Between the base and top plates of a wafer aligner, 154 mm apart, a support is needed on the right side, just inside two sheet covers that meet edge to edge there. Measured along the side from that seam, positive to the rear, the covers take M3 screws at -6 and +6 mm, each at 24 and 132 mm above the base plate. The base plate sends up M4 screws at -4 and 66 mm, the top plate sends down M3 screws at 34 and 67 mm, all on one line. Inside, cables leave 11 mm of room behind the covers. A hand may press on the top plate with 100 N. The aligner is lifted by one person, so weight counts; 300 are built a year.

Screws enter this piece from above, from below and from the side, so it is a plate thick enough to be threaded in its edges: 9 mm of 6061, which fits the 11 mm of room and leaves 2.5 mm of metal on each side of an M4 thread.

It runs from 14 mm in front of the seam to 76 mm behind it, far enough to hold all the screws. The 30 mm nearest the seam stay solid, as backing for both cover edges and their four threads. Behind that a window of 51 × 118 mm saves about 0.15 kg. The covers close the housing outside it, so no skin is needed. Its 7 mm corners suit an ordinary end mill, and 18 mm of metal above and below leave room for the blind threads. The 100 N hand load is negligible for the remaining section.

CAD program (build123d, mm):

```python
"""Right wall."""

import math
from build123d import *

def grid(xs, ys):
    return [(x, y) for x in xs for y in ys]


def pair(pitch, middle=0):
    return middle - pitch / 2, middle + pitch / 2


def facing(way, points):
    return [Location(Plane(origin=point, z_dir=way)) for point in points]


def above(z, points):
    return facing((0, 0, 1), [(x, y, z) for x, y in points])


def below(z, points):
    return facing((0, 0, -1), [(x, y, z) for x, y in points])


def right(x, points):
    return facing((1, 0, 0), [(x, y, z) for y, z in points])


PITCH = {2: 0.4, 2.5: 0.45, 3: 0.5, 4: 0.7, 5: 0.8, 6: 1, 8: 1.25}
HEIGHT = 165
BASE_T = 6
TOP_T = 5
RIM_T = 3
SEAM = 0.3
WALL_H = HEIGHT - BASE_T - TOP_T
SIDE_T = 9
RIGHT_WALL_Y = (-14, 76)
RIGHT_TOP_M3 = (34, 67)
RIGHT_FOOT_M4 = (-4, 66)
COVER_H = WALL_H + TOP_T - RIM_T - 2 * SEAM
COVER_MID = COVER_H / 2 + SEAM
COVER_RIGHT_SCREW = 6
COVER_SCREW_PITCH = 108
POCKET_R = 7
RIGHT_WINDOW = ((16, 67), (18, 136))
DOWNWARD = (Align.CENTER, Align.CENTER, Align.MAX)


def drilled(places, d, depth, point=False):
    with Locations(*places):
        Cylinder(d / 2, depth, align=DOWNWARD, mode=Mode.SUBTRACT)
        if point:
            with Locations((0, 0, -depth)):
                Cone(0, d / 2, d / 2 / math.tan(math.radians(59)), align=DOWNWARD, mode=Mode.SUBTRACT)


def tapped(places, size, depth):
    """A blind thread; its core hole goes three pitches further."""
    drilled(places, size - PITCH[size], depth + 3 * PITCH[size], point=True)
    drilled(places, size, depth)


def rounded(corners):
    """A face through (x, y, radius) corners."""
    with BuildSketch(mode=Mode.PRIVATE) as face:
        with BuildLine():
            Polyline(*[c[:2] for c in corners], close=True)
        make_face()
        for x, y, radius in corners:
            if radius:
                fillet(face.vertices().sort_by_distance((x, y, 0))[0], radius)
    flat = face.sketch_local.face()
    return flat if flat.normal_at().Z > 0 else -flat


def window(span, radius):
    (a0, a1), (b0, b1) = span
    return rounded([(a0, b0, radius), (a1, b0, radius), (a1, b1, radius), (a0, b1, radius)])


def plate(outline, thickness, plane=Plane.XY, mode=Mode.ADD):
    extrude(plane * outline, amount=thickness, dir=plane.z_dir, mode=mode)


with BuildPart() as wall:
    plate(window((RIGHT_WALL_Y, (0, WALL_H)), 0) - window(RIGHT_WINDOW, POCKET_R), SIDE_T, Plane.YZ.offset(-SIDE_T / 2))
    drilled(right(SIDE_T / 2, grid(pair(2 * COVER_RIGHT_SCREW), pair(COVER_SCREW_PITCH, COVER_MID))), 3, SIDE_T)
    tapped(above(WALL_H, grid([0], RIGHT_TOP_M3)), 3, 6.5)
    tapped(below(0, grid([0], RIGHT_FOOT_M4)), 4, 8.5)

result = wall.part
```
